- Stops a toy's left rear wheel from rolling back, and lets it roll forward.
- Datum: the wheel's axle; x ahead, z up, sideways measured towards the toy's middle.
- Ratchet ring on the wheel: 16 teeth, radius 4.0 to 4.8, radial locking faces, from 1.5 to 3.8 sideways.
- Beside it runs the tyre, radius 6.5, from 1.3 outwards.
- The foot has two round beds, 1.7 across, at x 2.9, z 7.2, from 4.05 to 5.25 on either side of the middle. A groove under each lets a rod in from below; posts on the foot's cover then shut it in.
- It has to engage by itself whenever the toy stands on its feet, with almost no drag when rolling forward.
- Load: 3.1 N from a tooth face.
- Dry, indoors, some dust.
- 200,000 a year.

The arm hangs from above the ring, so its own weight brings it in and no spring is needed. The price is that it lets go when the toy is upside down, where the wheel has no work to do.

Its end meets the ring 18° above the front. There the tooth's push runs almost straight through the pivot, passing it by about 0.5 mm on the side that draws the arm inwards. So the arm is pushed almost end on, and a harder push only seats it better. Its neck, 1.1 thick, lies about 0.8 beside the line of push and is bent a little: with the pressure, 3.1 N makes about 8 MPa there, which is little for acetal. The end reaches in to radius 4.1, nearly the full depth of a tooth.

Rod and arm are one acetal moulding. The teeth are acetal too, a poor pair when dry, but only the arm's small weight presses on them as they slide past. The rod is 1.5 thick and 10.3 long, with 0.2 play in its beds, and clears the tyre by 0.5. The arm is 1.9 wide and lies wholly beside the tyre. Where it meets the tooth, 3.1 N over 0.7 × 1.9 makes only 2.3 MPa.

CAD program (CadQuery, mm):

```python
"""Left ratchet arm.

The origin is on the rod's axis, midway along it: 2.9 ahead of the wheel's axle and 7.2 above it.
x is ahead and z up; the toy's middle lies towards -y.
"""

import math
import cadquery as cq


def sin(degrees):
    return math.sin(math.radians(degrees))


def cos(degrees):
    return math.cos(math.radians(degrees))


COVER_T = 2.2
WHEEL_AT = (4.5, COVER_T)
WHEEL_ROOM = 4
RATCHET_R = 4.8
RATCHET_ROOT = 4
RATCHET_WIDE = 2.3
PAWL_AT = (7.4, 9.4)
PAWL_ANGLE = 18
AXLE_PIN = 1.5
PIN_REACH = 5.25


def across(points, y0, y1):
    """A prism along y. Its side outline runs straight through points."""
    return cq.Workplane("XZ", origin=(0, y0, 0)).polyline(points).close().extrude(y0 - y1)


def make_right_ratchet_arm():
    """It hangs against the ratchet by its weight; rolling back drives a tooth against its end."""
    x, z = WHEEL_AT[0] - PAWL_AT[0], WHEEL_AT[1] - PAWL_AT[1]
    at = lambda radius, angle: (x + radius * cos(PAWL_ANGLE + angle), z + radius * sin(PAWL_ANGLE + angle))
    rod = cq.Workplane("XZ").circle(AXLE_PIN / 2).extrude(PIN_REACH - 0.1, both=True)
    pawl = across(
        [
            (-0.9, -0.5),
            (-0.6, 0.9),
            (0.7, 0.9),
            at(RATCHET_R + 1.5, 20),
            at(RATCHET_R + 0.7, 1.5),
            at(RATCHET_ROOT + 0.1, 1.5),
            at(RATCHET_R + 0.2, 20),
        ],
        WHEEL_ROOM - RATCHET_WIDE + 0.2,
        WHEEL_ROOM - 0.2,
    )
    return rod.union(pawl)


result = make_right_ratchet_arm().mirror("XZ")
```
